A pool robot's supply cable has to be anchored to its body, so that a 60 N tug never reaches the connector. The cable is 6.5 mm across with a soft sheath. It lies along a plastic ledge 12 mm long and about 2.3 mm wide, whose top is 2.65 mm below the cable's centreline. Two bosses about 8 mm across stand beside it, 10 mm to either side of the centreline. Their faces are level with that centreline, and each has a 3.3 mm pilot hole 20 mm deep. A cover leaves 13 mm above the boss faces. The place is flooded with chlorinated or salt water, and the grip must last for years. We need 10,000 a year.

The ledge already presses 0.6 mm into the sheath, so I let the part do the same from above. Its arch is 2.65 mm high over the centreline, which leaves 5.3 mm for a 6.5 mm cable, a squeeze of 18%. The ears lie flat on the bosses, so the screws can't crush the cable further.

The squeeze never lets up, so the plastic must resist creep and water. Glass-filled polypropylene does both, and a simple two-plate mould makes it, with the saddle formed by the core. The strap is 3.5 mm thick, 29 mm long and 12 mm wide, as long as the ledge. Two 4.5 mm holes, 20 mm apart, take 4 x 14 thread-forming screws, which leaves 10.5 mm of screw in each boss. The arch is 7.3 mm wide at its foot, so the flattened sheath has somewhere to go. Whether it holds 60 N needs a pull test.

CAD program (build123d, mm):

```python
"""Cable clamp. Anchors the floating cable to the body: it squeezes the sheath by a fifth."""

import math
from build123d import *

DRAFT = 0.75
SIDES = (1, -1)
CABLE_D = 6.5
CLAMP_SPAN = 20
CLAMP_W = 12
CLAMP_T = 3.5
CLAMP_BITE = 0.6


def facing(y):
    """Sketch plane at y, with X to the right and Z up; it looks toward -Y."""
    return Plane.XZ.offset(-y)


def level(z):
    return Plane.XY.offset(z)


def outline(*points, grow=0):
    """A closed outline. (u, v, r) is a corner with its radius; (u, v) is a point that the arc between two corners passes."""
    edges, count = [], len(points)
    if sum(p[0] * q[1] - q[0] * p[1] for p, q in zip(points, points[1:] + points[:1])) < 0:
        points = points[::-1]
    for k, p in enumerate(points):
        a, b = points[(k + 1) % count], points[(k + 2) % count]
        if len(p) == 3:
            edges.append(Edge.make_line(p[:2], a[:2]) if len(a) == 3 else Edge.make_three_point_arc(p[:2], a, b[:2]))
    face = Face(Wire(edges))
    for u, v, r in (p for p in points if len(p) == 3 and p[2]):
        face = face.fillet_2d(r, [min(face.vertices(), key=lambda c: math.dist((c.X, c.Y), (u, v)))])
    if grow:
        grown = face.outer_wire().offset_2d(grow, kind=Kind.INTERSECTION).edges()
        face = Face(Wire([e if e.geom_type in (GeomType.LINE, GeomType.CIRCLE) else Edge.make_three_point_arc(e @ 0, e @ 0.5, e @ 1) for e in grown]))
    return face if Plane(face).z_dir.Z > 0 else -face


def oblong(u0, u1, v0, v1, r=0):
    (u0, u1), (v0, v1) = sorted((u0, u1)), sorted((v0, v1))
    return outline((u0, v0, r), (u1, v0, r), (u1, v1, r), (u0, v1, r))


def lean(height, draft=DRAFT):
    return height * math.tan(math.radians(draft))


def peg(at, way, length, d, draft=DRAFT):
    """A boss, pin or hole that is d across at its start and narrows by its draft."""
    plane = Plane(at, z_dir=way)
    return Solid.make_cone(d / 2, d / 2 - lean(length, draft), length, plane) if draft else Solid.make_cylinder(d / 2, length, plane)


Z = Vector(0, 0, 1)

r, t, half = CABLE_D / 2, CLAMP_T, CLAMP_SPAN / 2 + 4.5
with BuildPart() as part:
    strap = outline((-half, 0, 0), (-r - 0.4, 0, 0), (0, r - CLAMP_BITE), (r + 0.4, 0, 0), (half, 0, 0), (half, t, 0), (r + 2.5, t, 0), (0, r + t - CLAMP_BITE), (-r - 2.5, t, 0), (-half, t, 0))
    extrude(facing(0) * strap, CLAMP_W / 2, both=True)
    extrude(level(0) * oblong(-half, half, -CLAMP_W / 2, CLAMP_W / 2, 3), r + t, taper=1, mode=Mode.INTERSECT)
    add([peg((s * CLAMP_SPAN / 2, 0, 0), Z, t, 4.5, 0) for s in SIDES], mode=Mode.SUBTRACT)

result = part.part
```
